The rear half of an airborne survey unit needs a housing 86 mm wide, 104 high and 87 long, 1,000 a year. Both ends receive lips, 83 x 101 mm and 6.5 long, held by M2 countersunk screws 3.5 mm from the edge: on the sides in front, on top and bottom behind. From the front end, a camera looks down through a 32 mm glass at 34 mm, and a memory card is reached through an 11 x 20 mm slot in the floor at 39 mm, 33.5 right of centre. On the right wall an 8 W computer is fixed by four M2 screws and needs cooling. The left wall passes a 16 mm button, a 12 mm socket and two 8 mm lamps. Warm air leaves through the top, under a grille with four M3 screws at x ±37, 25 and 75 mm from the front. The lead of a Wi-Fi antenna on the roof passes a 4 mm hole on the centre line, 9.5 mm from the front. It must be light and keep rain out: the lips are bedded in sealant, a silicone plug shuts the card's slot, a rubber grommet under the antenna's glued-on hood shuts the lead's hole, and a water-repellent gauze, 67 x 55 mm, is glued inside under the top opening.

The box has the same section from end to end, so it is cut from an extruded 6063-T6 tube with 1.8 mm walls. Aluminium also spreads the computer's 8 W, whose case lies flat on the right wall.

Each end is milled to 83.2 x 101.2 mm for 6.8 mm, which gives the lips 0.1 mm of play all round and room at the bottom. That leaves a 1.4 mm wall, and the M2 heads sink only about 1 mm, so they still hold.

All other features are holes milled from outside. The top opening is 63 x 50 mm, and beside it four 4.2 mm holes take pressed-in M3 nuts, since the wall is too thin for threads. The holes for button, socket and lamps are 1 mm over size, so these fittings can be centred by a panel outside.

CAD program (CadQuery, mm):

```python
"""Rear housing. Its front end lies at y = -104 and its rear end at y = -17; x and z start from the box's axis, with right at -x and up at +z."""

import cadquery as cq

M2_CLEAR = 2.4
M2_SINK_D = 4.48
BOND = 0.2  # play of a bonded seat, on the diameter
BOX_W = 86
BOX_H = 104
BOX_WALL = 1.8
BOX_CORNER = 2.5
BOX_SEAM = (-108, -104)
BOX_REAR = -14
COVER_T = 3
LIP_L = 6.5
LIP_SCREW = 3.5
LIP_SCREW_X = 22
LIP_SCREW_Z = 23
SEAT_WALL, SEAT_CORNER, SEAT_L = 1.4, 2, LIP_L + 0.3  # milled into the housings' ends, for the lips
COMPUTER_SCREWS = [(y, z) for y in (-87, -43) for z in (-40, 26)]
CARD_AT = (-33.5, -65)
CARD_SLOT = (11, 20)
GRILLE_Y = -54
GRILLE_CELLS = (10, 8)
GRILLE_PITCH = 6.3
GRILLE_SCREWS = [(x, GRILLE_Y + y) for x in (-37, 37) for y in (-25, 25)]
HOOD_LEAD_Y, HOOD_LEAD_D, CLINCH_D = -94.5, 4, 4.2
BUTTON_AT, BUTTON_D, DATA_AT, DATA_D, PILOT_LAMPS, PILOT_LAMP_D = (-37, -8), 16, (-37, 20), 12, [(-55, 19), (-69, 19)], 8
LENS_Y, LENS_D = -70, 32

BOX_TOP = BOX_H / 2
REAR_HOUSING = (BOX_SEAM[1], BOX_REAR - COVER_T)
CHASSIS_REAR_SCREWS = [(REAR_HOUSING[0] + LIP_SCREW, z) for z in (-LIP_SCREW_Z, LIP_SCREW_Z)]
REAR_COVER_SCREWS = [(x, REAR_HOUSING[1] - LIP_SCREW) for x in (-LIP_SCREW_X, LIP_SCREW_X)]
PANEL_HOLES = [(*BUTTON_AT, BUTTON_D), (*DATA_AT, DATA_D), *((y, z, PILOT_LAMP_D) for y, z in PILOT_LAMPS)]

# the outer faces, each facing out of the box
TOP = cq.Workplane("XY", origin=(0, 0, BOX_TOP))
BOTTOM = cq.Workplane("YX", origin=(0, 0, -BOX_TOP))  # its axes are y and x
LEFT = cq.Workplane("YZ", origin=(BOX_W / 2, 0, 0))
RIGHT = cq.Workplane("ZY", origin=(-BOX_W / 2, 0, 0))  # its axes are z and y


def box_block(y0, y1, inset, corner):
    """The box's section, inset and with rounded corners, from y0 to y1."""
    return (
        cq.Workplane("XZ", origin=(0, y1, 0))
        .rect(BOX_W - 2 * inset, BOX_H - 2 * inset)
        .extrude(y1 - y0)
        .edges("|Y")
        .fillet(corner)
    )


def sunk_holes(body, face, points):
    return body.copyWorkplane(face).pushPoints(points).cskHole(M2_CLEAR, M2_SINK_D, 90, depth=3)


def housing(y0, y1):
    return (
        box_block(y0, y1, 0, BOX_CORNER)
        .cut(box_block(y0, y1, BOX_WALL, BOX_CORNER - BOX_WALL))
        .cut(box_block(y0, y0 + SEAT_L, SEAT_WALL, SEAT_CORNER))
        .cut(box_block(y1 - SEAT_L, y1, SEAT_WALL, SEAT_CORNER))
    )


part = housing(*REAR_HOUSING)

part = sunk_holes(part, LEFT, CHASSIS_REAR_SCREWS)
part = sunk_holes(part, RIGHT, [(z, y) for y, z in CHASSIS_REAR_SCREWS + COMPUTER_SCREWS])
part = sunk_holes(part, TOP, REAR_COVER_SCREWS)
part = sunk_holes(part, BOTTOM, [(y, x) for x, y in REAR_COVER_SCREWS])

grille_opening = (
    cq.Workplane("XY", origin=(0, GRILLE_Y, BOX_TOP))
    .rect(GRILLE_CELLS[0] * GRILLE_PITCH, GRILLE_CELLS[1] * GRILLE_PITCH)
    .extrude(-3)
    .edges("|Z")
    .fillet(4)
)
part = part.cut(grille_opening)
part = part.copyWorkplane(TOP).pushPoints([(0, HOOD_LEAD_Y)]).hole(HOOD_LEAD_D, 3)
part = part.copyWorkplane(TOP).pushPoints(GRILLE_SCREWS).hole(CLINCH_D, 3)

part = part.copyWorkplane(BOTTOM).pushPoints([(LENS_Y, 0)]).hole(LENS_D + BOND, 3)
card_slot = cq.Workplane("XY", origin=(*CARD_AT, -BOX_TOP)).slot2D(CARD_SLOT[1], CARD_SLOT[0], 90).extrude(3)
part = part.cut(card_slot)

for y, z, d in PANEL_HOLES:
    part = part.copyWorkplane(LEFT).pushPoints([(y, z)]).hole(d + 1, 3)

result = part
```
